A robot's cargo box tilts on two bearings that stand above the chassis deck. This part is the post for one of them; the same piece must serve left and right. Datum: tilt axis, and the post's outer face as z 0, outward positive.

Neighbours:
- The deck lies 98 mm below the axis. In the plane z -8 it has two 6 mm dowels, 10 mm fore and aft of the axis and 8 mm high, and clearance holes for M8 screws from below, 22 mm fore and aft.
- A 6202 bearing, 35 x 11, sits flush with the outer face. The 15 mm pin enters from outside.
- On one side of the robot an angle sensor, 9 mm thick, lies on the inner face with two M3 screws, 27 below the axis and 9 either side.
- A battery case stands at z -28. The box's cheek swings at z 9.

Loads at the axis: up to 1,300 N fore and aft and 1,250 N upward. Damp air. 80 a year.

Between the outer face and the battery there are 28 mm, of which the sensor takes 9. A plate 16 mm thick fits, and holds the 11 mm bearing with a 5 mm shoulder behind it. The post is milled from 6061-T6 plate.

The bearing's seat is 34.98 mm, so it grips the outer ring; a 30 mm hole behind it gives the sensor its view of the pin. The fore-and-aft load acts 98 mm above the deck, so the foot spreads to 70 mm and the post tapers to 48 mm at the bearing. At the 24 mm window, 55 mm below the axis, bending and pull together make only some 10 MPa. Two M8 threads, 18 mm deep, hold the foot.

Two round holes would jam if the dowels' distance were slightly off. One dowel therefore enters a 6.02 mm hole, which places the block. The other enters a slot, 6.02 by 8 mm, which only stops it turning. Both are cut in one set-up. The sensor's holes are in every block, so left and right are one piece.

CAD program (build123d, mm):

```python
"""Hinge block."""

from build123d import *

HINGE_Z = 150
THREAD_PITCH = {3: 0.5, 4: 0.7, 5: 0.8, 6: 1.0, 8: 1.25, 10: 1.5}
SEAT_FIT = 0.02
BRACKET_TOP = 48
FRAME_T = 4
FLOOR_Z = BRACKET_TOP
DECK_Z = FLOOR_Z + FRAME_T
BLOCK_DOWEL = (6, 12)
BLOCK_DOWEL_X = (-10, 10)
BLOCK_T = 16
BLOCK_R = 24
BLOCK_FOOT = 35
BLOCK_SCREWS = (-22, 22)
HINGE_BEARING_D = 35
HINGE_BEARING_W = 11
SENSOR_SCREWS = ((-9, -27), (9, -27))
X, Y, Z = Vector(1, 0, 0), Vector(0, 1, 0), Vector(0, 0, 1)
FOOT = (Align.CENTER, Align.CENTER, Align.MIN)
CUT = Mode.SUBTRACT


def level(z):
    """Sketch plane (x, y), with y up; grows outward, along z."""
    return Plane.XY.offset(z)


def facing(at, normal, x_dir=None):
    return Location(Plane(at, x_dir=x_dir, z_dir=normal))


def both_sides(points):
    """A half outline, and its mirror image back to the start."""
    return [*points, *[(-p[0], *p[1:]) for p in points[::-1]]]


def outline(plane, points):
    """A polygon; a third number rounds that corner."""
    with BuildSketch(plane) as sketch:
        with BuildLine():
            FilletPolyline(*[p[:2] for p in points], radius=[p[2] if len(p) > 2 else 0 for p in points], close=True)
        make_face()
    return sketch.sketch


def slab(plane, points, depth, mode=Mode.ADD):
    extrude(outline(plane, points), depth, dir=plane.z_dir, mode=mode)


def rounded(plane, spots, size, r, depth, mode=Mode.ADD, turn=0):
    """Rounded rectangles, or slots if r is left at 0."""
    with BuildSketch(plane) as sketch:
        with Locations(*spots):
            RectangleRounded(*size, r, rotation=turn) if r else SlotOverall(*size, rotation=turn)
    extrude(sketch.sketch, depth, dir=plane.z_dir, mode=mode)


def peg(spots, way, d, length, mode=Mode.ADD):
    with Locations(*[facing(p, way) for p in spots]):
        Cylinder(d / 2, length, align=FOOT, mode=mode)


def drill(spots, way, d, depth):
    peg(spots, way, d, depth, CUT)


def tap(spots, way, m, depth):
    """A blind thread, drilled three pitches deeper."""
    core = m - THREAD_PITCH[m]
    drill(spots, way, m, depth)
    drill(spots, way, core, depth + 3 * THREAD_PITCH[m])
    with Locations(*[facing(Vector(p) + Vector(way) * (depth + 3 * THREAD_PITCH[m]), way) for p in spots]):
        Cone(core / 2, 0, 0.3 * core, align=FOOT, mode=CUT)


def on(z, spots):
    return [(x, y, z) for x, y in spots]


BLOCK_H, BLOCK_THREAD, BLOCK_WINDOW, BLOCK_DOWEL_DEPTH = HINGE_Z - DECK_Z, 18, (-55, 24), 10
BLOCK_DOWEL_HOLE, BLOCK_SLOT_L = BLOCK_DOWEL[0] + SEAT_FIT, 8  # it slips onto its dowels: a hole places it, a slot clocks it
BLOCK_SOLE = Plane((0, -BLOCK_H, -BLOCK_T / 2), x_dir=X, z_dir=Y)
BLOCK = both_sides([(BLOCK_FOOT, -BLOCK_H), (BLOCK_FOOT, 26 - BLOCK_H, 10), (BLOCK_R, -30, 10), (BLOCK_R, BLOCK_R, BLOCK_R - 4)])

with BuildPart() as post:
    slab(level(-BLOCK_T), BLOCK, BLOCK_T)
    drill([(0, 0, 0)], -Z, HINGE_BEARING_D - SEAT_FIT, HINGE_BEARING_W)
    drill([(0, 0, 0)], -Z, HINGE_BEARING_D - 5, BLOCK_T)
    drill([(0, BLOCK_WINDOW[0], 0)], -Z, BLOCK_WINDOW[1], BLOCK_T)
    drill(on(0, SENSOR_SCREWS), -Z, 3, BLOCK_T)
    tap([(x, -BLOCK_H, -BLOCK_T / 2) for x in BLOCK_SCREWS], Y, 8, BLOCK_THREAD)
    drill([BLOCK_SOLE.from_local_coords((BLOCK_DOWEL_X[0], 0))], Y, BLOCK_DOWEL_HOLE, BLOCK_DOWEL_DEPTH)
    rounded(BLOCK_SOLE, [(BLOCK_DOWEL_X[1], 0)], (BLOCK_SLOT_L, BLOCK_DOWEL_HOLE), 0, BLOCK_DOWEL_DEPTH, CUT)

result = post.part
```
